Glued to the inner flank of a prosthetic foot's hard plywood core, this piece widens it for the soft parts moulded round it. Measure from the vertical screw axis and the core's level top. The core's flank lies 12.5 mm from the axis. A metal plate on the top reaches 18 mm from the axis; a 28 mm washer on the axis is pushed up from below to 31 mm under the top. Two 6 mm dowels stand 10.5 mm out of the flank: 40 mm ahead and 40.5 down, and 14 ahead and 18.5 down. Below, a heel cushion's slope crosses the axis 42.5 mm down and rises rearward at 30°; from 26 mm ahead, a rubber forefoot meets it at 10°, up to a nose 82 mm ahead. Under the 10° slope, from 29 mm ahead, a 2 mm fabric strap is glued on, which reaches up to 17 mm from the axis. The piece may reach 37 mm from the axis. The core takes the screw's load. Make 6,000 yearly, as light as possible.

With the screw's load on the core, this piece mostly fills space, so low weight decides: spruce, at well under the density of beech plywood. It still has to support the plate's edge, which overhangs the core by 5.5 mm.

It is routed from a planed block, the glue face first, so that the flat face and the dowel holes come from one setting. The holes are 6.1 mm across and 11 mm deep, which leaves 0.5 mm beyond the dowel's end for glue.

The outer face follows the foot's shape and swells at the ankle bone, to about 34 mm from the axis, so the cover outside can stay thin and even. The underside follows the 30° slope of the heel cushion, then the 10° slope of the forefoot up to the nose. A shallow scallop of 14.5 mm radius, 2 mm deep into the glue face, clears the washer, which overlaps this piece by 1.5 mm.

The model, in CadQuery:

```python
"""Inner cheek.

The screw's axis is the z axis. Heights count up from the ground under the ball, so the core's top lies at z = 88.5 (TOP).
The toes point toward -x, and this piece lies on the -y side.
The keel is the core with a cheek on each flank, cut from the form of the whole body under the cover, toes and all.
The heel wedge is the heel cushion, and the inner foot is the rubber forefoot.
"""

import math
import cadquery as cq

HEEL_HEIGHT = 10
SYSTEM_HEIGHT = 67  # heel sole to the centre of the dome that the metal plate carries
DOME_SINK = 11.5  # the dome's centre lies this far under the top face
TOP = HEEL_HEIGHT + SYSTEM_HEIGHT + DOME_SINK
INNER_ROWS = [
    (55, -27, 18, 41, 29, 95, 90, 19, 11, 1.9, 3.3),
    (35, -27, 20, 54, 27, 98, 106, 14, 14, 1.9, 3.8),
    (15, -28, 24, 69, 24, 106, 111, 13, 18, 1.9, 4),
    (-5, -29, 29, 73, 23, 101, 117, 17, 18, 1.6, 4),
    (-25, -29, 32, 65, 21, 101, 106, 20, 18, 1.2, 3.9),
    (-45, -27, 38, 52, 18, 91, 74, 20, 16, 1.4, 3.8),
    (-65, -25, 44, 40, 16, 80, 51, 17, 12, 1.6, 3.8),
    (-85, -24, 49, 30, 14, 73, 34, 11, 9, 1.8, 3.6),
    (-105, -25, 52, 23, 12, 55, 25, 5, 6, 1.9, 3.4),
    (-125, -30, 51, 16, 12, 37, 25, 5, 4, 2.1, 3.3),
    (-145, -26, 46, 16, 13, 32, 23, 9, 8, 2.5, 3.1),
    (-165, -22, 40, 18, 14, 30, 22, 12, 8, 2.8, 3),
    (-185, -21, 42, 19, 15, 27, 22, 15, 12, 3, 3),
    (-205, -18, 42, 21, 16, 25, 22, 16, 15, 3, 3),
]
INNER_SWELLS = [(3, 80, -1, 22, 14, 6), (2, 86, 1, 22, 16, 7), (34, 80, -1, 19, 28, -4)]
INNER_TOES = [
    dict(tip=-192, round=7, full=(1.5, 1.5), lanes=16,
         rows=[(-106, None, -13, 44, 6), (-130, None, -14, 33, 8), (-154, None, -13, 29, 13), (-178, None, -6, 25, 13), (-202, None, -6, 23, 15)]),
    dict(tip=-160, round=13, full=(1.8, 1.8), lanes=22,
         rows=[(-110, -5, None, 32, 5), (-130, -3, None, 25, 7), (-150, 2, None, 20.5, 11), (-170, 7, None, 20, 11)]),
]
INNER = dict(rows=INNER_ROWS, toes=INNER_TOES, swells=INNER_SWELLS, heel_round=28, heel_lean=0.25, land=1, cleft=-137, steps=22)
HEEL_BULGE_Z = 31  # the back of the heel leans forward about this height
FOREFOOT_X = -90  # from here on the sections follow the toes
TOE_ROOT_LENGTH, TOE_ROOT_SKEW, TOE_ROOT_LEAD = 26, 0.7, 3  # the toes grow out of the instep along a slanted line, which starts this far behind the sandal gap
CLEFT_LIP = (6, 16)  # how far back the sandal gap's root is rounded, above and below
CLEFT_HOLLOW, CLEFT_HOLLOW_SIZE = (0.2, 0.55), (14, 6.5)  # the foot thins toward it by these shares, above and below; half length and half width of those hollows
GROOVE_SHARPNESS = 5  # the higher, the less the grooves between the toes are filled
FLANK_CROWD, SEAM_CROWD, TOE_CROWD = 0.15, 0.3, 0.7  # how the surface's points gather at the flanks, at the seam and over the nails
WEB = 25
INNER_SPAN = (-60, -WEB / 2)
KEEL_UNDER, KEEL_SLOPE = 46, 30  # the underside crosses the screw's axis at this height and rises rearward
BELLY_X, BELLY_SLOPE = -26, 10  # ahead of the heel wedge the underside is flatter: the strap is glued to it, and the inner foot laps under both
NOSE_X, NOSE_R, NOSE_SLOPE = -82, 8, 68  # the round nose that the forefoot bends over
BROW_Z = 56  # from here up the keel's front is upright, so that the inner foot ends in no feather edge
SEAT_D, SEAT_Z = 29, TOP - 31  # the washer's seat
DOWEL_L = 46
DOWEL_HOLE = 6.1
DOWEL_ROOM = 0.5
DOWELS = [(-40, 48), (-14, 70)]  # x, z


def mix(a, b, t):
    return a + (b - a) * t


def ease(t):
    """A smooth step from 0 to 1."""
    t = min(max(t, 0), 1)
    return t * t * (3 - 2 * t)


def crowded(t, within):
    """From 0 to 1, but with even steps of t crowding toward 0 within this share of the way."""
    return t * t * (1 + within) / (t + within)


def arch(rise, full):
    """The height of a rounded section, from 0 at its edge (rise 0) to 1 at its crown (rise 1)."""
    rise = min(max(rise, 0), 1)
    return math.sqrt(full * rise / (full * rise + 1 - rise))


def faired(rows, x):
    """The sizes at x, on fair curves (cubic B-splines) along evenly spaced rows."""
    v = (x - rows[0][0]) / (rows[1][0] - rows[0][0])
    k = min(max(math.floor(v), 0), len(rows) - 2)
    t = min(max(v - k, 0), 1)
    w = [(1 - t) ** 3 / 6, (3 * t**3 - 6 * t * t + 4) / 6, (-3 * t**3 + 3 * t * t + 3 * t + 1) / 6, t**3 / 6]
    if k == 0:
        w = [0, w[1] + 2 * w[0], w[2] - w[0], w[3]]
    if k == len(rows) - 2:
        w = [w[0], w[1] - w[3], w[2] + 2 * w[3], 0]
    near = [rows[min(max(k + i, 0), len(rows) - 1)][1:] for i in (-1, 0, 1, 2)]
    return [None if a is None else a * w[0] + b * w[1] + c * w[2] + d * w[3] for a, b, c, d in zip(*near)]


def station(form, x, across):
    """The body at x, at a share of its width from the inner side: x, y, the seam's z, the heights above and below it, and the share of the row's width."""
    y0, y1, seam0, seam1, roof0, roof1, sole0, sole1, full_up, full_down = faired(form["rows"], x)
    heel = 1 - (max(x - form["rows"][0][0] + form["heel_round"], 0) / form["heel_round"]) ** 2
    share, rise = 0.5 + (across - 0.5) * math.sqrt(heel), 4 * across * (1 - across)
    seam = mix(seam0, seam1, share)
    above = (mix(roof0, roof1, share) - seam) * arch(rise, full_up)
    below = (seam - mix(sole0, sole1, share)) * arch(rise, full_down) * arch(heel, full_down)
    return x, mix(y0, y1, share), seam, above, below, share


def toe_sizes(form, toe, x):
    """One toe at x: the y of its middle, its half width, and the z of its top and its underside."""
    *sides, top, under = faired(toe["rows"], x)
    y0, y1 = (flank if side is None else side for side, flank in zip(sides, faired(form["rows"], x)))
    return (y0 + y1) / 2, (y1 - y0) / 2, top, under


def toe_end(toe, x):
    """What the toe's round end leaves of its section at x, from 1 to 0 at the tip."""
    return 1 - max(1 + (toe["tip"] - x) / toe["round"], 0) ** 2


def fork(form, inner, outer):
    """The x at which two neighbouring toes part."""
    def edge(toe, side):
        middle, half = toe_sizes(form, toe, x)[:2]
        return middle + side * half * math.sqrt(toe_end(toe, x))

    x = max(inner["tip"], outer["tip"])
    while x < form["cleft"] and edge(inner, 1) < edge(outer, -1):
        x += 0.1
    return min(x, form["cleft"])


def sandal_gap(form, x):
    """The gap beside the big toe at x: the y of its middle, and its half width."""
    (big, big_half, *_), (second, second_half, *_) = (toe_sizes(form, toe, x) for toe in form["toes"][:2])
    return (big + big_half + second - second_half) / 2, (second - second_half - big - big_half) / 2


def toe_lanes(form, toe, neighbours):
    """Lines in plan that start on the instep, run along one toe and end on the seam round it."""
    def border(side, x):
        middle, half = toe_sizes(form, toe, x)[:2]
        other, other_half = toe_sizes(form, neighbours[side], x)[:2] if neighbours[side] else (middle, -half)
        return middle + side * min(half, (side * (other - middle) + half - other_half) / 2)

    root, count, steps, gap = toe["tip"] + toe["round"], toe["lanes"], form["steps"], sandal_gap(form, form["cleft"])[1]
    free = {side: fork(form, *(toe, other)[::side]) if other else root for side, other in neighbours.items()}
    reach = {side: math.pi / 2 + (x - root) / (2 * toe["round"]) if x > root else math.acos((root - x) / toe["round"]) for side, x in free.items()}
    first, last = (0.5 if other else 0 for other in neighbours.values())
    for j in range(count):
        place = (j + first) / (count - 1 + first + last)
        turn = mix(-reach[-1], reach[1], place)
        side = 1 if turn > 0 else -1
        if abs(turn) <= math.pi / 2:
            end_x, across, closed = root - toe["round"] * math.cos(turn), math.sin(turn), 0
        else:
            past = (abs(turn) - math.pi / 2) / (reach[side] - math.pi / 2)
            end_x, across = mix(root, free[side], math.sin(past * math.pi / 2) ** 1.4), side
            closed = side * gap * (1 - math.sqrt(1 - min(max(1 + (end_x - form["cleft"]) / gap, 0), 1) ** 2))
        # Lanes crowd toward a flank, where the skin is steep, and their points crowd toward the seam.
        flank = place if not first else 1 - place if not last else 1
        share = crowded(flank, FLANK_CROWD) if not first else 1 - crowded(flank, FLANK_CROWD) if not last else place
        middle, half = toe_sizes(form, toe, end_x)[:2]
        aside, length = middle + across * half - mix(border(-1, end_x), border(1, end_x), share), FOREFOOT_X - end_x
        lane = []
        for k in range(steps, -1, -1):
            u = k / steps
            left = length * mix(mix(crowded(u, SEAM_CROWD), u, (1 - flank) ** 8 / 2), u**8, TOE_CROWD)
            x = end_x + left
            lane.append((x, mix(border(-1, x), border(1, x), share) + closed + aside * math.exp(-left / toe["round"]) * (1 - left / length)))
        yield lane


def forefoot(form, x, y):
    """The body at x, y, where it runs out into the toes, in the terms of station()."""
    y0, y1 = faired(form["rows"], x)[:2]
    _, _, seam, *body, share = station(form, x, (y - y0) / (y1 - y0))
    middle, gap = sandal_gap(form, x)
    toes = []
    for toe in form["toes"]:
        at, half, top, under = toe_sizes(form, toe, x)
        toes.append([high * arch(toe_end(toe, x) - ((y - at) / half) ** 2, full) for high, full in zip((top - seam, seam - under), toe["full"])])
    toes = [sum(high**GROOVE_SHARPNESS for high in half) ** (1 / GROOVE_SHARPNESS) for half in zip(*toes)]
    long, wide = CLEFT_HOLLOW_SIZE
    near = math.exp(-(((x - form["cleft"]) / long) ** 2) - ((y - middle) / wide) ** 2)
    from_gap = math.hypot(max(x - form["cleft"] + gap, 0), y - middle) - gap
    body = [high * (1 - hollow * near) * arch(1 - max(1 - from_gap / lip, 0) ** 3, 1) for high, hollow, lip in zip(body, CLEFT_HOLLOW, CLEFT_LIP)]
    grown = ease((form["cleft"] + TOE_ROOT_LEAD + TOE_ROOT_SKEW * max(y, 0) - x) / TOE_ROOT_LENGTH)
    above, below = (math.sqrt(mix(a * a, b * b, grown)) for a, b in zip(body, toes))
    return x, y, seam, above, below, share


def sculpted(form, x, y, z, share):
    """A point of the body with the swellings and the heel's lean on it."""
    for at_x, at_z, side, long, high, proud in form["swells"]:
        y += side * proud * (share if side > 0 else 1 - share) ** 2 * math.exp(-(((x - at_x) / long) ** 2) - ((z - at_z) / high) ** 2)
    return cq.Vector(x - form["heel_lean"] * ease(x / form["rows"][0][0]) * (z - HEEL_BULGE_Z), y, z)


def sections(form):
    """The points of the upper and the lower half of each section, from the heel to the line round the toes."""
    beside = [None, *form["toes"], None]
    toes = [[forefoot(form, *point) for point in lane] for i, toe in enumerate(form["toes"]) for lane in toe_lanes(form, toe, {-1: beside[i], 1: beside[i + 2]})]
    for lane in toes:
        lane[-1] = (*lane[-1][:3], 0, 0, lane[-1][5])
    heel, radius, last = form["rows"][0][0], form["heel_round"], len(toes) - 1
    xs = [heel - radius * (1 - math.cos(mix(0.03, math.pi / 2, k / 10))) for k in range(10)] + [mix(heel - radius, FOREFOOT_X, k / 22) for k in range(22)]
    lanes = [[station(form, x, mix(lane[0][5], (1 - math.cos(math.pi * i / last)) / 2, ease((x - FOREFOOT_X) / 60))) for x in xs] + lane for i, lane in enumerate(toes)]
    upper = [[sculpted(form, x, y, seam + above + form["land"], share) for x, y, seam, above, _, share in row] for row in zip(*lanes)]
    lower = [[sculpted(form, x, y, seam - below, share) for x, y, seam, _, below, share in row] for row in zip(*lanes)]
    return upper, lower


def fair_edge(points):
    """The cubic B-spline with these poles and evenly spaced knots, drawn through its points at the knots."""
    knots = [(a + b * 4 + c) * (1 / 6) for a, b, c in zip(points[1:], points[2:], points[3:-1])]
    knots[0] = (points[1] * 3 + points[2] * 7 + points[3] * 2) * (1 / 12)
    knots[-1] = (points[-2] * 3 + points[-3] * 7 + points[-4] * 2) * (1 / 12)
    return cq.Edge.makeSpline(
        [points[0], *knots, points[-1]],
        tangents=[(points[1] - points[0]) * 3, (points[-1] - points[-2]) * 3],
        parameters=[float(k) for k in range(len(points) - 2)],
        scale=False,
    )


def lofted(form):
    """The solid through the sections, cut level at the top face."""
    upper, lower = sections(form)
    wires = [
        cq.Wire.assembleEdges([fair_edge(a), cq.Edge.makeLine(a[-1], b[-1]), fair_edge(b[::-1]), cq.Edge.makeLine(b[0], a[0])])
        for a, b in zip(upper, lower)
    ]
    skin = [face for face in cq.Solid.makeLoft(wires).Faces() if face.geomType() != "PLANE"]
    ends = [cq.Face.makeFromWires(wires[0]), cq.Face.makeRuledSurface(fair_edge(upper[-1]), fair_edge(lower[-1]))]
    body = cq.Solid.makeSolid(cq.Shell.makeShell([*skin, *ends]))
    above = cq.Workplane("XY", origin=(0, 0, TOP)).box(200, 200, 60, centered=(True, True, False))
    return cq.Workplane(obj=body).cut(above)


def under_keel(x):
    """The point of the keel's underside at x, in side view."""
    return x, KEEL_UNDER + x * math.tan(math.radians(KEEL_SLOPE))


def on_belly(x):
    """The point of the keel's belly at x, in side view."""
    return x, under_keel(BELLY_X)[1] + (x - BELLY_X) * math.tan(math.radians(BELLY_SLOPE))


def keel_room(y0, y1):
    """The keel in side view, drawn out across one layer."""
    belly, nose = math.radians(BELLY_SLOPE), math.radians(NOSE_SLOPE)
    x, z = on_belly(NOSE_X + NOSE_R)
    z += NOSE_R / math.cos(belly)
    low = (x + NOSE_R * math.sin(belly), z - NOSE_R * math.cos(belly))
    high = (x - NOSE_R * math.sin(nose), z + NOSE_R * math.cos(nose))
    brow = (high[0] + (BROW_Z - high[1]) / math.tan(nose), BROW_Z)
    return (
        cq.Workplane("XZ", origin=(0, y1, 0))
        .moveTo(*high)
        .lineTo(*brow)
        .lineTo(brow[0], 2 * TOP)
        .lineTo(80, 2 * TOP)
        .lineTo(*under_keel(80))
        .lineTo(*under_keel(BELLY_X))
        .lineTo(*low)
        .threePointArc((NOSE_X, z), high)
        .close()
        .extrude(y1 - y0)
    )


def keel_layer(y0, y1):
    seat = cq.Workplane("XY").circle(SEAT_D / 2).extrude(SEAT_Z)
    dowels = cq.Workplane("XZ").pushPoints(DOWELS).circle(DOWEL_HOLE / 2).extrude(DOWEL_L / 2 + DOWEL_ROOM)
    return lofted(INNER).intersect(keel_room(y0, y1)).cut(seat).cut(dowels)


result = keel_layer(*INNER_SPAN)
```
